The height of a mower's castor frame is set with a 10 mm pin through each side rail. The operator pulls and refits this pin often, and the rail's thin wall would soon wear oval. A replaceable part on each face of the rail should take the pin's load.

Datum: the pin's axis, x along the rail.
- Rail: box tube 40 mm high, 25 mm wide, 2 mm wall, with outside corners of 4 mm radius. Its own pin hole is 10.5 mm.
- Two M8 bolts cross the rail at x −42 and 22, at mid-height. Each clamps through a steel sleeve, 8.4 mm inside, 12 mm outside and 25 mm long, in 12.2 mm holes in the rail.
- A bracket wall, 4 mm thick, stands 4 mm from the rail's inner face and slides past it. It holds the pin on that side only. The head of the bolt at x 22 runs in a 15 mm wide slot in this wall.
- Pin load 2.2 kN, with grit and water.
- Four per machine, 1,000 a year.

A flat strip of 3 mm S235 leaves 1 mm to the sliding bracket. It is laser-cut, tumbled so that no burr scrapes the bracket, and zinc-plated.

The pin is held on one side only, so the nearer strip takes more than the whole load: 2.2 kN × 32.5 / 28 = 2.55 kN. Over 10 × 3 mm that is 85 MPa of bearing pressure, low enough for mild steel. The pin's hole is 10.3 mm and the rail's is 10.5 mm, so the strip leads the rail by only 0.1 mm. But the strip can shift 0.25 mm on its bolts, the bolts 0.2 mm in their sleeves and the sleeves 0.1 mm in the rail, 0.55 mm in all, so as drawn the rail's thin wall can still take the load. The rail's pin hole must be opened to 12 mm before the rail is made: the lead is then 0.85 mm, and the strip touches the pin first.

The strip is 112 mm long and 28 mm high with round ends. The height keeps it on the rail's flat, which is 32 mm between the corner radii. The two 8.5 mm holes take the M8 bolts that are there already.

All three holes lie on the strip's long axis, so one part fits all four faces when turned over.

The part in OpenSCAD (millimetres):

```openscad
// Wear plate.

$fn = 96;

PIN_HOLE = 10.3;

WEAR_T = 3;
WEAR_W = 28;
WEAR_BOLTS = [-42, 22];
BOLT_HOLE = 8.5;

eps = 0.01;

module holes(places, d) {
    for (x = places)
        translate([x, 0, -eps])
            cylinder(d = d, h = WEAR_T + 2 * eps);
}

module wear_plate() {
    difference() {
        hull()
            for (x = [WEAR_BOLTS[0], -WEAR_BOLTS[0]])
                translate([x, 0, 0])
                    cylinder(d = WEAR_W, h = WEAR_T);
        holes([0], PIN_HOLE);
        holes(WEAR_BOLTS, BOLT_HOLE);
    }
}

wear_plate();
```
